The drive motor of a gas cutter stands upright in a cast tower and sticks out at the top. Close it in against sparks, scale and rain. Heights count from the tower's top face.

- The tower's bore is 43 mm. Three M3 threads lie on 26 mm radius at 60, 180 and 300 degrees; their pan heads are 5.6 mm across.
- The motor is concentric with the bore, 34.5 mm in diameter, and ends at 48.5 mm. Its solder tags reach 52 mm.
- A 4 mm lead leaves sideways at 200 degrees, above the tags, through a rubber grommet that needs a 6 mm hole.
- The lead needs room to bend over the tags.
- It comes off for service with a screwdriver.
- 400 covers a year.

Deep drawing would save metal, but it needs a tool that 400 a year hardly repays. I turn the cover hollow from 6061-T6 bar in one piece, so there is no seam to leak, then drill and paint it. The spigot is masked: a coat 0.05 mm thick would take up all its play in the tower.

The tube is 44 mm outside with a 2.5 mm wall. Its 39 mm bore clears the motor by 2.25 mm all round. The inside is 62.5 mm high, which leaves 10.5 mm over the tags for the lead to turn. The grommet hole is centred at 55 mm, just above them.

A 42.9 mm spigot, 3 mm long, centres the cover in the tower and laps the joint. The flange is 59 mm across and 4 mm thick. On the 26 mm radius, the screw heads clear the tube by 1.2 mm. The top rim has a 2 mm radius.

The model, in build123d:

```python
"""Motor cover.

The model's z = 0 is the tower's top face; the constants that end in _Z count from the plate being cut.
"""

import math
from build123d import *

LEAD_IN = 0.5  # chamfer at the spigot's end and the flange's upper rim
CLEAR = {3: 3.4, 4: 4.5, 5: 5.5, 6: 6.6, 8: 9}  # clearance holes by metric screw size
EAR_ANGLES = (60, 180, 300)
TOWER_Z = 258
TOWER_BORE = 43
TOWER_SCREW_R = 26
HOOD_D, HOOD_Z, HOOD_WALL, HOOD_FLANGE_D, HOOD_FLANGE_T, HOOD_SPIGOT, HOOD_LEAD_Z = 44, 323, 2.5, 59, 4, 3, 313
DOWN = (0, 0, -1)
POINT = 1 / math.tan(math.radians(59))  # height of a drill's point, in radii


def polar(radius, angle, x=0, y=0):
    return x + radius * math.cos(math.radians(angle)), y + radius * math.sin(math.radians(angle))


def outline(*points, plane=Plane.XY, radius=0):
    with BuildSketch(plane) as sketch:
        turning = sum(a[0] * b[1] - b[0] * a[1] for a, b in zip(points, points[1:] + points[:1]))
        Polygon(*(points if turning > 0 else points[::-1]), align=None)
        if radius:
            fillet(sketch.vertices(), radius)
    return sketch.sketch


def section(*points):
    """Half the section of a round piece through points (diameter, z)."""
    points = [p for k, p in enumerate(points) if p != points[k - 1]]
    return outline(*[(d / 2, z) for d, z in points], plane=Plane.XZ)


def steps(start, *lengths, bore=0):
    """Half the section of a stepped round: it starts at a height and goes on by (diameter, height where that ends)."""
    points, z = [(bore, start)], start
    for d, end in lengths:
        points += [(d, z), (d, end)]
        z = end
    return section(*points, (bore, z))


def rims(part, *circles):
    """The round edges (diameter, z) about the axis."""
    found = [e for e in part.edges().filter_by(GeomType.CIRCLE) if math.hypot(e.arc_center.X, e.arc_center.Y) < 1e-3]
    return [e for e in found if any(abs(2 * e.radius - d) < 1e-3 and abs(e.arc_center.Z - z) < 1e-3 for d, z in circles)]


def plain(at, along, d, depth, **more):
    return {"at": tuple(at), "along": tuple(along), "d": d, "depth": depth, **more}


def drilled(holes):
    """What drills, taps, reamers and countersinks take away: threads are plain, at their major diameter."""
    tools = []
    for hole in holes:
        d, depth = hole.get("ream", hole["d"]), hole["depth"]
        mouth = [(d, 0)]
        if "tap" in hole:
            mouth = [(hole["tap"], 0), (hole["tap"], hole["tap_depth"]), (d, hole["tap_depth"])]
        if "countersink" in hole:
            mouth = [(hole["countersink"], 0), (d, (hole["countersink"] - d) / 2)]
        with BuildPart() as tool:
            revolve(section((0, 0), *mouth, (d, depth), (0, depth + POINT * d / 2)))
        tools.append(Plane(hole["at"], z_dir=hole["along"]) * tool.part.solid())
    return tools


HOOD_H, HOOD_LEAD_ANGLE, GROMMET_HOLE = HOOD_Z - TOWER_Z, 200, 6
HOOD_HOLES = [
    *[plain((*polar(TOWER_SCREW_R, a), HOOD_FLANGE_T), DOWN, CLEAR[3], HOOD_FLANGE_T + 1) for a in EAR_ANGLES],
    plain((*polar(HOOD_D / 2, HOOD_LEAD_ANGLE), HOOD_LEAD_Z - TOWER_Z), (*polar(-1, HOOD_LEAD_ANGLE), 0), GROMMET_HOLE, HOOD_WALL + 2),
]

spigot = TOWER_BORE - 0.1
with BuildPart() as cover:
    revolve(steps(-HOOD_SPIGOT, (spigot, 0), (HOOD_FLANGE_D, HOOD_FLANGE_T), (HOOD_D, HOOD_H)))
    revolve(steps(-HOOD_SPIGOT, (HOOD_D - 2 * HOOD_WALL, HOOD_H - HOOD_WALL)), mode=Mode.SUBTRACT)
    fillet(rims(cover, (HOOD_D, HOOD_H)), 2)
    chamfer(rims(cover, (spigot, -HOOD_SPIGOT), (HOOD_FLANGE_D, HOOD_FLANGE_T)), LEAD_IN)
    add(drilled(HOOD_HOLES), mode=Mode.SUBTRACT)

result = cover.part
```
